Design the front half of a prosthetic little finger's outer link, where the cord that closes the finger ends. Measure from the hinge axis x, with z to the tip and y to the back.

- The inner link has hollows of radius 1.6 about the hinge, x ±4.6 to ±7. Its face slopes 42 degrees from square, and the joint bends 90.
- A 1 mm strip at y 0 ties the links: 8.6 wide, 14 wide from z 9.7 to 12.5, with a 3 mm hole at 8.6.
- The 0.8 mm polyethylene cord arrives at y -3 and pulls up to 41 N. A fitter must be able to set its length within 1.5 mm, and nothing may pinch it.
- A rubber pad is bonded in front from z 13 on. Its back lies at y -8.5 to z 28, then slopes to -6.2 at z 44.
- A removable cap covers the back. Its two teeth, from x ±4.6 outward and z 7.3 to 9.7, reach down to y -1.7 and catch the strip where it widens.
- Length up to 50 mm; 80 a year.

Polyethylene cord is slippery, and a screw that clamped it would cut it. So the cord takes two turns round a 5 mm post at z 17. At a friction coefficient of 0.1 they leave about 28% of the 41 N, or 12 N, for a stopper knot.

The knot lies behind one of three slots set 28 degrees apart round the post. Each step is 1.4 mm of cord, which gives the fitter his adjustment. The moat round the post is 2 mm wide and 3.9 mm deep. The post also takes the cap's tapping screw, which never touches the cord.

At the hinge, rollers of 1.5 mm radius run in the neighbour's hollows, and a 3 mm peg holds the strip, together with the cap's teeth, which sit in pockets at both sides. The end face slopes 48 degrees, so the gap leaves room for the 90 degree bend. The tip is 44 mm long, with a recess for the pad. It is sintered in PA12 on its side, so that the cord pulls along the layers.

The model, in CadQuery:

```python
"""Little fingertip."""

import math
import cadquery as cq

PLAY, BOND = 0.3, 0.1  # between printed pieces; glue line
PILOT = 1.7  # hole for ST2.2 tapping screws
TENDON_D, TENDON_BORE = 0.8, 1.6
KNOT_WELL = 3.2
KNOT_R = 8.3
TAIL_SLOT = 1
TAIL_TURN = 28
OUTER = {"long": 48, "little": 44}
OUTER_ROWS = [  # z on a long finger, half width, front, back, widest line, fullness
    (0, 7.3, -10, 9.5, 0, 2.4), (12, 7.3, -10.6, 8.2, -1, 2.7), (22, 6.9, -10, 6.2, -2, 3), (32, 6.7, -11.2, 3.8, -3.6, 3),
    (41, 6.5, -11.3, 1.3, -4.8, 3), (45, 5.8, -10.5, 0.2, -5, 3), (47.3, 4.1, -8.9, -1.3, -5, 2.7), (48, 2, -6.8, -3.2, -5, 2.2)]
MIDDLE_VEE = (42, 48)
VEE_GAP = 0.55
LIGAMENT_WAIST = 8.6
LIGAMENT_T = 1
LIGAMENT_FREE, LIGAMENT_EAR, LIGAMENT_ARM = 2, 9.7, 12.5  # from the hinge: where it is clamped, its ears, its end
PEG_D = 3
PEG_Z = 8.6
PEG_TOP = 1.2
TOOTH_Y = -1.7
BED_PLAY = 0.2
ROLLER_R = 1.5
CHEEK_L = 7
CHEEK_X = LIGAMENT_WAIST / 2 + PLAY
MIDDLE_HALF = 7
SEAM_Y = 0.1
LAND_D = 5
OUTER_LAND_Y = 1.5
MOAT_D = 9
OUTER_SEAT_Y = 4.8
OUTER_SCREW_Z = 17
NAIL_KNEE, NAIL_Y, NAIL_SHORT = 21, -2.4, 7  # the seam of a fingertip's cap
TIP_PAD_Y, TIP_PAD_KNEE, TIP_PAD_END_Y, TIP_PAD_HEEL, TIP_PAD_R = -8.5, 28, -6.2, 13.2, 6.2
MIDDLE_TENDON_Y = (-3.1, -3)
LIP_R = 1.5
BOLLARD_R = (LAND_D + TENDON_D) / 2
TIP_MOAT = SEAM_Y - MIDDLE_TENDON_Y[1] + TENDON_D


def sin(angle):
    return math.sin(math.radians(angle))


def cos(angle):
    return math.cos(math.radians(angle))


def tan(angle):
    return math.tan(math.radians(angle))


def polar(radius, angle):
    return radius * cos(angle), radius * sin(angle)


def block(x0, x1, y0, y1, z0, z1):
    return cq.Workplane("XY", origin=(x0, y0, z0)).box(x1 - x0, y1 - y0, z1 - z0, centered=False)


def post(d, y0, y1, z):
    """A cylinder along y, on the plane x = 0."""
    return cq.Workplane("XZ", origin=(0, y1, z)).circle(d / 2).extrude(y1 - y0)


def side_view(corners, half=12):
    """An outline in (y, z), extruded to both sides along x."""
    return cq.Workplane("YZ").polyline(corners).close().extrude(half, both=True)


def smooth(rows, places, s):
    """The row at place s, on curves that pass through the given rows and never overshoot them."""
    rates = [[(v - u) / (q - p) for u, v in zip(a, b)] for a, b, p, q in zip(rows, rows[1:], places, places[1:])]
    slopes = [rates[0], *([2 * p * q / (p + q) if p * q > 0 else 0 for p, q in zip(a, b)] for a, b in zip(rates, rates[1:])), rates[-1]]
    k = sum(s > p for p in places[1:-1])
    h = places[k + 1] - places[k]
    t = (s - places[k]) / h
    return [(1 + 2 * t) * (1 - t) ** 2 * a + t * (1 - t) ** 2 * h * p + t * t * (3 - 2 * t) * b + t * t * (t - 1) * h * q
            for a, b, p, q in zip(rows[k], rows[k + 1], slopes[k], slopes[k + 1])]


def oval(z, x0, x1, y0, y1, mid, front, back):
    """A closed section, widest at y = mid. front and back say how full its halves are: 2 an ellipse, 5 nearly square."""
    points = []
    for angle in range(60, 420, 15):
        n, deep = (back, y1 - mid) if sin(angle) > 0 else (front, mid - y0)
        u, v = polar((abs(cos(angle)) ** n + abs(sin(angle)) ** n) ** (-1 / n), angle)
        points.append(cq.Vector((x0 + x1) / 2 + (x1 - x0) / 2 * u, mid + deep * v, z))
    return cq.Wire.assembleEdges([cq.Edge.makeSpline(points, periodic=True, parameters=list(range(len(points) + 1)))])


def lofted(rows, count):
    """A smooth solid along z through rows of oval()."""
    places = [0]
    for a, b in zip(rows, rows[1:]):
        places.append(places[-1] + math.hypot(b[0] - a[0], 2 * max(abs(v - u) for u, v in zip(a[1:5], b[1:5]))))
    return cq.Solid.makeLoft([oval(*smooth(rows, places, places[-1] * k / (count - 1))) for k in range(count)])


def flank(y, angle):
    """How far from the hinge the flank of a joint's gap lies, at depth y."""
    return -y * tan(angle) + VEE_GAP / cos(angle)


def ligament_bed(half=9.3):
    """What a ligament and its cap's teeth take out of the piece above the hinge."""
    floor, ear = -LIGAMENT_T / 2, LIGAMENT_EAR + BED_PLAY
    teeth = block(CHEEK_X - BED_PLAY, half, TOOTH_Y - PLAY, 2, CHEEK_L, ear).mirror("YZ", union=True)
    return (
        block(-CHEEK_X, CHEEK_X, floor, 2, 0, ear)
        .union(block(-CHEEK_X, CHEEK_X, -4, 2, 0, LIGAMENT_FREE))
        .union(block(-half, half, floor, 2, CHEEK_L, LIGAMENT_ARM + BED_PLAY))
        .union(teeth)
    )


def rollers(half):
    return (
        cq.Workplane("YZ", origin=(CHEEK_X, 0, 0))
        .moveTo(ROLLER_R, 0)
        .lineTo(ROLLER_R, CHEEK_L)
        .lineTo(0, CHEEK_L)
        .lineTo(0, ROLLER_R)
        .threePointArc(polar(ROLLER_R, 225), (ROLLER_R, 0))
        .close()
        .extrude(half - CHEEK_X)
        .mirror("YZ", union=True)
    )


def anchor(depth):
    """Under z = 0: a moat for two turns of tendon round a bollard, and toward +x three slots for its tail and a well for its knot. No screw bears on the cord."""
    bottom, height = (0, 0, -depth), depth + BOND
    inner, outer = KNOT_R - KNOT_WELL / 2, KNOT_R + KNOT_WELL / 2
    x, y = polar(KNOT_R, TAIL_TURN)
    dx, dy = polar(KNOT_WELL / 2, TAIL_TURN + 90)
    well = (
        cq.Workplane("XY", origin=bottom)
        .moveTo(*polar(outer, -TAIL_TURN))
        .threePointArc((outer, 0), polar(outer, TAIL_TURN))
        .threePointArc((x + dx, y + dy), polar(inner, TAIL_TURN))
        .threePointArc((inner, 0), polar(inner, -TAIL_TURN))
        .threePointArc((x + dx, -y - dy), polar(outer, -TAIL_TURN))
        .close()
        .extrude(height)
    )
    plan = cq.Workplane("XY", origin=bottom).circle(MOAT_D / 2).extrude(height)
    for turn in (-TAIL_TURN, 0, TAIL_TURN):
        slot = cq.Workplane("XY", origin=bottom).box(KNOT_R, TAIL_SLOT, height, centered=(False, True, False))
        plan = plan.union(slot.rotate((0, 0, 0), (0, 0, 1), turn))
    return (
        plan.union(well)
        .edges("|Z")
        .filter(lambda e: math.hypot(e.Center().x, e.Center().y) < MOAT_D / 2 + BOND)
        .fillet(TAIL_SLOT / 2)
        .cut(cq.Workplane("XY", origin=bottom).circle(LAND_D / 2).extrude(height))
    )


TIP_ANCHOR = cq.Location(cq.Plane(origin=(0, SEAM_Y, OUTER_SCREW_Z), xDir=(0, 0, 1), normal=(0, 1, 0)))


def lip(y, angle):
    """The centre (y, z) of the round lip over which a tendon at depth y leaves the flank above a hinge."""
    y -= LIP_R + TENDON_D / 2
    return y, flank(y, angle) + LIP_R / cos(angle)


TIP_LIP = lip(MIDDLE_TENDON_Y[1], MIDDLE_VEE[1])


def tendon_way(start, end_z, mouth):
    """A tunnel along z behind a lip. mouth: the angle of the flank at which it opens."""
    y, z = start
    roof = y + LIP_R + TENDON_BORE
    corners = [(y, z), (y - sin(mouth) * 2 * LIP_R, z - cos(mouth) * 2 * LIP_R), (roof, z - 10), (roof, end_z), (y, end_z)]
    d = 2 * LIP_R - 0.02
    bar = cq.Workplane("YZ").center(y, (z + end_z) / 2).slot2D(end_z - z + d, d, 90).extrude(TENDON_BORE, both=True)
    return side_view(corners, TENDON_BORE / 2).cut(bar)


def outer_skin(size):
    return lofted([(z * OUTER[size] / OUTER["long"], -w, w, front, back, mid, n, n - 0.3) for z, w, front, back, mid, n in OUTER_ROWS], 18)


def tip_pad_zone(size, half=12):
    end, heel = OUTER[size], TIP_PAD_HEEL + TIP_PAD_R - BOND
    zone = side_view([(TIP_PAD_Y, TIP_PAD_HEEL), (TIP_PAD_Y, TIP_PAD_KNEE), (TIP_PAD_END_Y, end), (TIP_PAD_END_Y, end + half), (-10 - half, end + half), (-10 - half, TIP_PAD_HEEL)], half)
    return zone.cut(block(-half, half, -50, 0, 0, heel).cut(post(2 * TIP_PAD_R, -50, 0, heel)))


def nail_seam(size, y):
    end = OUTER[size] - NAIL_SHORT
    return [(y, NAIL_KNEE), (y + NAIL_Y, end), (12, end + 2)]


size = "little"

to_lip, floor = TIP_LIP[1] - OUTER_SCREW_Z, TENDON_D / 2 - TIP_MOAT
outline = [*((y, flank(y, MIDDLE_VEE[1])) for y in (-14, SEAM_Y)), *nail_seam(size, SEAM_Y), (12, 55), (-14, 55)]
flare = (  # the tendon runs straight to the bollard's side
    cq.Workplane("XY", origin=(0, 0, floor - BOND))
    .polyline([(to_lip, 0), (to_lip, -TENDON_BORE / 2), (-BOLLARD_R, -BOLLARD_R), (-BOLLARD_R, 0)])
    .close()
    .extrude(TENDON_BORE)
)
tip = (
    cq.Workplane(obj=outer_skin(size))
    .intersect(side_view(outline))
    .cut(ligament_bed())
    .cut(tip_pad_zone(size))
    .union(post(LAND_D, -1, OUTER_LAND_Y, OUTER_SCREW_Z))
    .union(post(PEG_D, -1, PEG_TOP, PEG_Z))
    .union(rollers(MIDDLE_HALF))
    .cut(anchor(TIP_MOAT).val().moved(TIP_ANCHOR))
    .cut(post(PILOT, OUTER_SEAT_Y - 9.3 - 0.8, OUTER_LAND_Y, OUTER_SCREW_Z))
    .cut(tendon_way(TIP_LIP, OUTER_SCREW_Z - MOAT_D / 2 + 1, MIDDLE_VEE[1]))
    .cut(flare.val().moved(TIP_ANCHOR))
)

result = tip
```
